Design the bottom of a small electronics case for a drone, two a craft and 2,000 a year. Datum is the middle of the shell's rim, z up into the case.

The shell is 56 x 42 mm outside with 4 mm corners and 1.5 mm walls. Its long sides have windows, open at the rim and narrowing upward by 1.5 degrees a side: 21.6 mm wide toward +y, 36.6 toward -y. Plugs enter there above the circuit board.

The board is 37.6 mm wide and 1.6 thick, and its underside belongs at z = 3.2. At x = ±22.4 it has 2.5 mm holes, and the shell has posts with pilots over them. Two tapping screws, 2.2 x 9.5 with heads 4.2 across and 1.8 high, come from below and must clamp everything.

The whole outer face is then stuck down with foam tape, so nothing may stand out of it. Below the plugs the case should be shut against dust. Sun and dry outdoor air.

Sunlight points to ASA, and the tongues and bosses to injection moulding. The plate is 1.5 mm thick and matches the shell's outline.

Two bosses, 7.4 mm across, rise 3.2 mm and carry the board. The shell's posts press from above, so the same two screws hold floor, board and shell. Each boss is hollow from below, 4.8 mm wide and 3.2 deep. The screw's head lies well inside, the tape gets a flat face, and the boss has no thick lump to sink.

A tongue on each long side closes its window up to z = 4.5, just below the board's upper face, so only the plugs' part stays open. The tongues are 0.4 mm narrower than the windows and taper with them. At 1.3 mm thick they stay inside the shell's outer face and 0.8 mm clear of the board's edge.

The part in CadQuery (millimetres):

```python
"""Large floor."""

import cadquery as cq

SIDES = (1, -1)  # the plus and minus side of an axis: x for the bosses, y for the tongues
DRAFT = 1
CLEAR = {2: 2.2, 2.2: 2.5, 2.5: 2.8, 2.9: 3.2, 3: 3.4}
BOARD_T = 1.6
LARGE_CASE = (56, 42, (21, 36))
CASE_WALL = 1.5
CASE_BOARD_Z = 3.2
CASE_BOSS = 5.6


def case_screws(size):
    return [(s * (size[0] / 2 - CASE_BOSS), 0) for s in SIDES]


size = LARGE_CASE

floor = cq.Workplane("XY").rect(*size[:2]).extrude(-CASE_WALL).edges("|Z").fillet(4)

for s, width in zip(SIDES, size[2]):
    tongue = (
        cq.Workplane("XY")
        .center(0, s * (size[1] - CASE_WALL) / 2)
        .rect(width + 0.2, CASE_WALL - 0.2)
        .extrude(CASE_BOARD_Z + BOARD_T - 0.3, taper=1.5 * DRAFT)
    )
    floor = floor.union(tongue)

bosses = cq.Workplane("XY").pushPoints(case_screws(size)).circle(7.4 / 2).extrude(CASE_BOARD_Z, taper=DRAFT)
head_holes = (
    cq.Workplane("XY", origin=(0, 0, -CASE_WALL))
    .pushPoints(case_screws(size))
    .circle(4.8 / 2)
    .extrude(CASE_BOARD_Z, taper=DRAFT)
)
screw_holes = cq.Workplane("XY").pushPoints(case_screws(size)).circle(CLEAR[2.2] / 2).extrude(CASE_BOARD_Z)

result = floor.union(bosses).cut(head_holes).cut(screw_holes)
```
